A simulator's cockpit deck hangs from a steel ring by three posts, 870 mm long between the deck's top and the ring's underside. The part is one of a post's two side plates. They stand radially with their outer faces 175 mm apart, joined by an 8 mm plate on the post's centre line. The ring beam above is 175 mm wide. Below, one of the deck beams' upright plates crosses under the foot at 30° to the side plates, 7 to 51 mm outward of the ring beam's inner edge, and a 12 mm cross plate inside the deck stands right under that edge. Inward of that edge 150 mm is free at deck level. Each post carries up to 12 kN down, and 4 kN sideways that reverses, over ten million cycles. It is used indoors; 36 a year.

Strength of the plain post is no problem: 4 kN over half of 870 mm is 1.7 kN m, or 11 MPa in two plates of 175 × 16 mm. Fatigue at the welded foot decides the shape.

With a straight edge, the weld would end over the deck's cross plate and 4 mm from its upright plate, where the deck is stiff and draws the load. The foot therefore sweeps 100 mm inward with a 100 mm radius, to a 4 mm nose. The weld's end moves to 100 mm from the cross plate and 54 mm from the upright one, which runs past it at a slant, and the load spreads on the way.

The plate is 16 mm S355, welded through its whole thickness at both ends. From square ends a weld doesn't reach through 16 mm, so both are bevelled at 45° from both faces, 7 mm deep, which leaves a 2 mm root face. Once one side is welded, the root is ground out from the other before that is filled. Along the nose's last 24 mm the bevels are higher than the plate, so there the weld is built up to the full 16 mm and ground into the curve. Laser cutting makes the curve at no extra cost. A 0.5 mm chamfer breaks the outline's other edges.

The model, in build123d:

```python
"""Post flange, lying flat. x = 0 is the middle of the post and of the ring beam above, and -x points inward; y = 0 is half the post's height, and the foot is toward -y."""

from build123d import *

HIGH = (Align.CENTER, Align.CENTER, Align.MAX)
EDGE_BREAK = 0.5  # chamfer on the large plates' edges, which hands and cables meet; small plates are tumbled instead
BEAM = 175
POST_H, POST_FLANGE_T = 870, 16
FLARE_R, FLARE_NOSE = 100, 4  # a post's flanges sweep inward at the foot, across the deck's webs
ROOT_FACE = 2  # left between the 45-degree bevels at both ends, for K butt welds


def at_z(z, points, up=1):
    """Places on a level face that looks up, or down."""
    return Locations(*[Location((x, y, z), (0 if up > 0 else 180, 0, 0)) for x, y in points])


def lead_in(d, size=1):
    Cone(d / 2, d / 2 + size, size, align=HIGH, mode=Mode.SUBTRACT)


def dressed(blank, *mouths):
    """A cut plate with its outline's edges broken on both faces; mouths: (diameter, points) of holes that stay open, and are broken on top."""
    with BuildPart() as piece:
        add(blank)
        under, *_, top = piece.faces().sort_by(Axis.Z)
        chamfer(under.outer_wire().edges() + top.outer_wire().edges(), EDGE_BREAK)
        for d, points in mouths:
            with at_z(top.center().Z, points):
                lead_in(d, EDGE_BREAK)
    return piece.part


edge, end = BEAM / 2, POST_H / 2
toe, heel = (-edge - FLARE_R, FLARE_NOSE - end), (-edge, FLARE_NOSE + FLARE_R - end)
with BuildPart() as flange:
    with BuildSketch():
        with BuildLine():
            Polyline(toe, (toe[0], -end), (edge, -end), (edge, end), (-edge, end), heel)
            RadiusArc(heel, toe, FLARE_R)
        make_face()
    extrude(amount=POST_FLANGE_T)

tip, middle = end + ROOT_FACE / 2, POST_FLANGE_T / 2  # where an end's two bevels would meet
with BuildPart() as bevelled:
    add(dressed(flange.part))
    with BuildSketch(Plane.YZ):
        Polygon((tip, middle), (tip - POST_FLANGE_T, middle + POST_FLANGE_T), (POST_FLANGE_T - tip, middle + POST_FLANGE_T),
                (-tip, middle), (POST_FLANGE_T - tip, middle - POST_FLANGE_T), (tip - POST_FLANGE_T, middle - POST_FLANGE_T), align=None)
    extrude(amount=BEAM + FLARE_R, both=True, mode=Mode.INTERSECT)

result = bevelled.part
```
